Three servo motors drive three wheels on one common shaft axis in a robot's gear case. This part closes the case and sets all three gear centres.

Datum: the shaft axis in the case's face, y up.
- Motor axes at (-85, 0), (85, 0) and (0, 85). Each mesh has 0.12 mm of play and must keep at least 0.04.
- Each motor: 95 mm pilot with an O-ring round it, flange 10 mm thick, four M8 screws on a 130 mm circle, at 0, 90, 180 and 270°; 6.7 kg.
- Pinions, up to 74 mm over the teeth, are already on the motors.
- Case threads, M8: (±143, -60), (±140, 68), (±64, 142), (±47, -62). Pins of 8 mm: a round one at (112, -64), and at (-105, 100) a diamond pin, relieved toward the first.
- The case's flange is 320 wide, from y = -78 to 162, its upper corners cut by 82 mm.
- Grease must be fillable from this side and must not leak.

400 a year.

Everything here depends on where three bores lie in relation to two pins. I mill all five in one set-up, with position held to 0.04 mm, so that no re-clamping error gets into the meshes. A flat 6061 plate suits that; it follows the case's flange and is painted afterwards.

The bores are 95 H7 right through. They centre the motors, and a motor goes in with its pinion on, since 74 mm passes easily. Between neighbouring bores 25 mm of metal remains.

Thickness comes from the motor screws. With 18 mm the M8 threads go right through, and a 25 mm screw through the 10 mm motor flange engages 15 mm, nearly twice its diameter, which aluminium needs.

Eight clearance holes match the case. A grease port, M10x1, sits at (0, -52), in the free area under the motors. Liquid gasket seals the plate on the case, and the motors' O-rings seal the bores. The motor threads at (±20, 0) and (0, 20) open into the grease, so those three screws and the port's plug go in with sealant.

The part in FreeCAD (millimetres):

```python
"""Motor plate."""

import math
import FreeCAD as App
import Part
from FreeCAD import Vector

LEAD = 0.8  # lead-in chamfer of seats
CLEAR = {3: 3.4, 4: 4.5, 5: 5.5, 6: 6.6, 8: 9, 10: 11, 12: 13.5, 20: 22}


def sind(a):
    return math.sin(math.radians(a))


def cosd(a):
    return math.cos(math.radians(a))


def ring(r, angles):
    return tuple((r * cosd(a), r * sind(a)) for a in angles)


def evenly(count, first):
    return tuple(first + 360 * k / count for k in range(count))


def drilled(at, d, depth):
    return [Part.makeCylinder(d / 2, depth + 1, Vector(x, y, -0.5)) for x, y in at]


def slab(points, r, height):
    """Extrudes one polygon with rounded corners."""
    corners = [Vector(x, y, 0) for x, y in points]
    face = Part.Face(Part.makePolygon(corners + corners[:1]))
    body = face.extrude(Vector(0, 0, height))
    upright = [e for e in body.Edges if e.BoundBox.ZLength > height / 2]
    return body.makeFillet(r, upright)


PLUG_M = 10
WRIST_MOTOR_CIRCLE = 130  # of the four screws
WRIST_MOTOR_M = 8
WRIST_MOTOR_PILOT = 95
PLATE_T = 18
WRIST_CENTRES = 85
R_ANGLE, B_ANGLE, T_ANGLE = 180, 0, 90  # of the three motors, seen from behind
WRIST_MOTORS = ring(WRIST_CENTRES, (R_ANGLE, B_ANGLE, T_ANGLE))
CASE_OUTLINE = ((-160, -78), (160, -78), (160, 80), (78, 162), (-78, 162), (-160, 80))
PLATE_SCREWS = tuple((side * x, y) for side in (-1, 1) for x, y in ((143, -60), (140, 68), (64, 142), (47, -62)))
PLATE_PINS = ((112, -64), (-105, 100))
PLATE_PLUG = (0, -52)
WRIST_MOTOR_SCREWS = tuple((x + dx, y + dy) for x, y in WRIST_MOTORS for dx, dy in ring(WRIST_MOTOR_CIRCLE / 2, evenly(4, 0)))


def make_motor_plate():
    plate = slab(CASE_OUTLINE, 20, PLATE_T)
    holes = drilled(WRIST_MOTORS, WRIST_MOTOR_PILOT, PLATE_T)
    holes += drilled(PLATE_SCREWS, CLEAR[8], PLATE_T)
    holes += drilled(PLATE_PINS, 8, PLATE_T)
    holes += drilled(WRIST_MOTOR_SCREWS, WRIST_MOTOR_M, PLATE_T)
    holes += drilled([PLATE_PLUG], PLUG_M, PLATE_T)
    plate = plate.cut(holes)
    r = WRIST_MOTOR_PILOT / 2
    leads = [Part.makeCone(r - LEAD, r + LEAD, 2 * LEAD, Vector(x, y, PLATE_T - 2 * LEAD)) for x, y in WRIST_MOTORS]
    return plate.cut(leads).removeSplitter()


result = make_motor_plate()
Part.show(result)
```
